- Supports a valve shelf over the rolling forearm of a painting robot; 400 a year.
- Datum: the forearm's axis; y along it from the elbow axis, x across, heights above it.
- Pad on the elbow: height 52, y 90 to 123, x about -49 to 42 at the back and -33 to 31 at the front, with a wall behind it. It has four M5 threads, at x ±18, y 99 and 111. An earth terminal stands on it at x -40, 9 mm wide.
- Ahead of y 123 the way is free; behind, the elbow is over 100 mm wide.
- Forearm: turns within radius 49. The bracket must end before y 420.
- Shelf: 6 mm plate, at least 106 mm wide from y 112 on, laid on top and fixed by the same screws.
- Valve block above the shelf: M5 threads at x 12 and 40, y 162 and 302.
- Load: 2.3 kg centred at y 240; 10 g for a moment at an end stop.
- Solvent, overspray: the bracket must be earthed. The valve block is, by a wire to the elbow.

The bracket reaches almost 300 mm past its pad, so it needs depth without weight. I cut it from 2.5 mm 5052-H32, which bends well, and fold it into a channel. Legs 40.5 mm high give about 68,000 mm⁴, where the flat sheet has 140.

The channel is 108 mm wide. Its legs clear the turning forearm by 4.4 mm and its web by 3 mm. It runs from y 127, just ahead of the elbow, to y 412.

Only a flat tongue, 60 mm wide, goes back onto the pad; it passes the earth terminal. There the shelf is far stiffer (1,900 mm⁴ against 78) and takes about 96% of the bending. At 10 g, 34 N m at the front screws with the bracket's own 0.36 kg, the tongue sees about 25 MPa.

Four Ø5.5 holes fix it to the pad and four meet the valve block. The edges are broken, and it is painted. Toothed washers under the heads of the valve block's screws bite through the paint and earth it through the block.

CAD program (CadQuery, mm):

```python
"""Valve bracket. A channel over the forearm, held by a tongue on the elbow. x and y are as in the brief; z = 0 lies 98 below the forearm's axis, so the pad, at height 52, is at z = 150."""

import cadquery as cq

SHELF_PAD = 150
BRACKET_T, BRACKET_HALF, BRACKET_LEG, BRACKET_FROM, BRACKET_LEGS_FROM, BRACKET_TO = 2.5, 54, 112, 92, 127, 412
VALVE_BOX_AT = (36, 222)
CLEARANCE = {3: 3.4, 4: 4.5, 5: 5.5, 6: 6.6, 8: 9}

SHELF_SPOTS = [(x, y) for x in (18, -18) for y in (99, 111)]
VALVES = [(VALVE_BOX_AT[0] + u, VALVE_BOX_AT[1] + v) for u in (-24, 4) for v in (-60, 80)]

BRACKET_BEND_R, BRACKET_TONGUE = 2.5, 30

half, top, r = BRACKET_HALF, SHELF_PAD + BRACKET_T, BRACKET_BEND_R
inner = half - BRACKET_T
length = BRACKET_TO - BRACKET_LEGS_FROM

channel = (
    cq.Workplane("XY", origin=(0, BRACKET_LEGS_FROM, BRACKET_LEG))
    .box(2 * half, length, top - BRACKET_LEG, centered=(True, False, False))
    .edges("|Y and >Z")
    .fillet(r + BRACKET_T)
)
hollow = (
    cq.Workplane("XY", origin=(0, BRACKET_LEGS_FROM, BRACKET_LEG))
    .box(2 * inner, length, SHELF_PAD - BRACKET_LEG, centered=(True, False, False))
    .edges("|Y and >Z")
    .fillet(r)
)
tongue = (
    cq.Workplane("XY", origin=(0, BRACKET_FROM, SHELF_PAD))
    .box(2 * BRACKET_TONGUE, BRACKET_LEGS_FROM - BRACKET_FROM, BRACKET_T, centered=(True, False, False))
    .edges("|Z and <Y")
    .fillet(4)
)

result = (
    channel.cut(hollow)
    .union(tongue)
    .faces(">Z")
    .workplane(origin=(0, 0, top))
    .pushPoints(SHELF_SPOTS + VALVES)
    .hole(CLEARANCE[5])
)
```
